- This part hangs a solenoid under the deck of a bait boat, and carries the pivot of the catch bolt that the solenoid pulls.
- Datum: middle of the solenoid's mounting face, which looks down. The frame is 28 wide, 39 long and 24 high, with M3 threads 10 mm ahead and 10 mm aft.
- Deck bosses end 19.5 mm above the datum, 24 mm to each side, at 2 mm ahead and 21 mm aft, for 2.9 mm screws. Between them, 9.5 mm aft, stand two locating pips, 2.9 mm across and 2.5 long.
- Bolt pivot: a 3 mm spring pin across the boat, 42.1 mm aft and 14.4 mm below the datum. The bolt is 1.5 mm thick, stands up from the pin and swings 6.6 degrees. At the datum's height it reaches about 10 mm ahead of the pin.
- Loads: 16 N from the plunger, about 11 N upward on the bolt.
- Damp air. 20,000 a year.

Solenoid and pivot must keep their distance, because the stroke is only a few millimetres. So one piece carries both. I make it a hat section in 1.5 mm stainless sheet: the solenoid stands in a trough 31 mm wide, and the brims, 58 mm across, hang on the bosses. The folded walls stiffen it without ribs or welds.

The floor runs aft as a narrowing tail, with two ears folded down for the pivot pin. A slot 2.3 mm wide, open at the end, lets the bolt up through the tail. It also keeps the 1.5 mm bolt in line on its long pin, and it starts 11 mm ahead of the pivot, clear of the swing.

Holes for the pips and the solenoid are a close 3.1 mm, and those for the deck screws an easy 3.4 mm, so the pips set the position and the screws only clamp. A progressive die pierces, trims and folds it, then it is tumbled to take off the burrs.

CAD program (CadQuery, mm):

```python
"""Solenoid bracket. A hat section: the solenoid stands in its trough, and its brims hang on the deck. Its slotted tail carries the bolt.
x to port, y aft, z up. The origin is on the underside of the trough's floor, 1.5 straight below the datum, which lies on the floor's upper face."""

import cadquery as cq

SIDES = (1, -1)  # port, starboard
M3_CLEAR = 3.4
EYE_Y, EYE_Z, PIVOT_Y, PIVOT_Z, PIVOT_R = 325, 156.5, 332, 129, 4.5
SOLENOID_L = 39
SOLENOID_AXIS = 13.1
SOLENOID_HOLES = 20
STROKE = 3.2
PLUNGER_SPRING = 7 + STROKE
PLUNGER_EYE = 5.4
LINK_PIN_D = 3
SOLENOID_Y, SOLENOID_Z = EYE_Y - PLUNGER_EYE - PLUNGER_SPRING - SOLENOID_L / 2, EYE_Z - SOLENOID_AXIS
BRACKET_T = 1.5
BRACKET_BEND_R = 1.5
BRACKET_HALF = 15.5
BRACKET_REACH = 29
BRACKET_ENDS = (-15, 27)
BRACKET_H = 21
TAIL_HALF, TAIL_TAPER, TAIL_SLOT, TAIL_SLOT_FRONT = 9, 6, 2.3, 31  # the bracket's tail, with the ears for the pivot
BRACKET_SCREW_X = 24
BRACKET_SCREW_Y = (-2, 21)
BRACKET_SCREWS, BRACKET_PIPS = ([(side * BRACKET_SCREW_X, y) for side in SIDES for y in along] for along in (BRACKET_SCREW_Y, [sum(BRACKET_SCREW_Y) / 2]))
CLOSE_HOLE = 3.1


def ears(half, gap, t, bend_r, ear_r, hole_d):
    """A strip under a pin that lies along x, with an ear bent up at each side."""
    under = -gap - t
    inside = (
        cq.Workplane("XY", origin=(0, 0, -gap))
        .box(2 * half, 4 * ear_r, -2 * under, centered=(True, True, False))
        .edges("|Y and <Z")
        .fillet(bend_r)
    )
    side_view = (
        cq.Workplane("YZ")
        .moveTo(-ear_r, under)
        .lineTo(-ear_r, 0)
        .threePointArc((0, ear_r), (ear_r, 0))
        .lineTo(ear_r, under)
        .close()
        .moveTo(0, 0)
        .circle(hole_d / 2)
        .extrude(half + 2 * t, both=True)
    )
    return (
        cq.Workplane("XY", origin=(0, 0, under))
        .box(2 * (half + t), 2 * ear_r, -2 * under, centered=(True, True, False))
        .edges("|Y and <Z")
        .fillet(bend_r + t)
        .cut(inside)
        .intersect(side_view)
    )


SOLENOID_SCREWS = [(0, end * SOLENOID_HOLES / 2) for end in SIDES]
TAIL_PIVOT, TAIL_DROP = PIVOT_Y - SOLENOID_Y, SOLENOID_Z - BRACKET_T - PIVOT_Z
TAIL_EDGE = [(BRACKET_HALF - BRACKET_BEND_R, BRACKET_ENDS[1]), (TAIL_HALF - BRACKET_BEND_R, BRACKET_ENDS[1] + TAIL_TAPER), (TAIL_HALF - BRACKET_BEND_R, TAIL_PIVOT - PIVOT_R)]

t, half, (front, back) = BRACKET_T, BRACKET_HALF, BRACKET_ENDS
inner_r, outer_r = BRACKET_BEND_R, BRACKET_BEND_R + t

hat = (
    cq.Workplane("XZ", origin=(0, back, 0))
    .moveTo(0, 0)
    .lineTo(half + t - outer_r, 0)
    .tangentArcPoint((outer_r, outer_r))
    .lineTo(half + t, BRACKET_H - t - inner_r)
    .tangentArcPoint((inner_r, inner_r))
    .lineTo(BRACKET_REACH, BRACKET_H - t)
    .lineTo(BRACKET_REACH, BRACKET_H)
    .lineTo(half + outer_r, BRACKET_H)
    .tangentArcPoint((-outer_r, -outer_r))
    .lineTo(half, t + inner_r)
    .tangentArcPoint((-inner_r, -inner_r))
    .lineTo(0, t)
    .mirrorY()
    .extrude(back - front)
)
tail = cq.Workplane("XY").polyline(TAIL_EDGE + [(-x, y) for x, y in reversed(TAIL_EDGE)]).close().extrude(t)
fork = (
    ears(TAIL_HALF, TAIL_DROP, t, BRACKET_BEND_R, PIVOT_R, LINK_PIN_D)
    .rotate((0, 0, 0), (1, 0, 0), 180)
    .translate((0, TAIL_PIVOT, -TAIL_DROP))
)
slot = cq.Workplane("XY").center(0, TAIL_SLOT_FRONT + TAIL_PIVOT / 2).slot2D(TAIL_PIVOT, TAIL_SLOT, 90).extrude(t)
screws = cq.Workplane("XY").pushPoints(BRACKET_SCREWS).circle(M3_CLEAR / 2).extrude(BRACKET_H)
close_holes = cq.Workplane("XY").pushPoints(BRACKET_PIPS + SOLENOID_SCREWS).circle(CLOSE_HOLE / 2).extrude(BRACKET_H)

result = hat.union(tail).union(fork).cut(slot).cut(screws).cut(close_holes)
```
